- Soft landing foot under each motor pod of a 120 g indoor quadcopter. It also closes the pod's open lower end.
- Datum: the floor, on the pod's upright axis. Sizes in mm.
- Pod's underside: z 5, 10.2 across.
- A hollow spigot hangs from it down to z 1.6. It is 6.6 across, with a barb of 7.2 at z 3.2.
- A guard clip with a bore of 11.4 must pass over the foot from below.
- Worst load: the whole craft on one foot at 10 g, 12 N.
- Must go on and come off by hand. Dry floors.
- 80 a year.

A part that cushions a landing and grips a barbed spigot wants to be elastic, so it is EPDM rubber. The shape is a plain cup, which a simple two-plate mould can press.

The bore is 6.2 mm on a 6.6 mm spigot, and the rubber closes behind the 7.2 mm barb. No glue is needed, and a worn foot pulls off. The spigot's end rests on a sole 1.6 mm thick, while the rim meets the pod at z 5 and closes it.

The outside widens from 8 mm at the sole to 10 mm at the rim. That stays inside the 11.4 mm clip, and lets the foot leave a mould that parts at the rim. A 1.2 mm radius rounds the sole's edge and leaves a flat about 6 mm across. At 12 N it sees 12 / 28 = 0.4 MPa.

CAD program (build123d, mm):

```python
"""Foot."""

from build123d import *

POD_Z = 5
SPIGOT_Z = 1.6
FOOT_TOP_D, FOOT_SOLE_D, FOOT_BORE = 10, 8, 6.2

with BuildPart() as part:
    with BuildSketch(Plane.XZ) as section:
        Polygon((0, 0), (FOOT_SOLE_D / 2, 0), (FOOT_TOP_D / 2, POD_Z), (FOOT_BORE / 2, POD_Z), (FOOT_BORE / 2, SPIGOT_Z), (0, SPIGOT_Z), align=None)
        fillet(section.vertices().group_by(Axis.Y)[0].sort_by(Axis.X)[-1], 1.2)
    revolve(axis=Axis.Z)

result = part.part
```
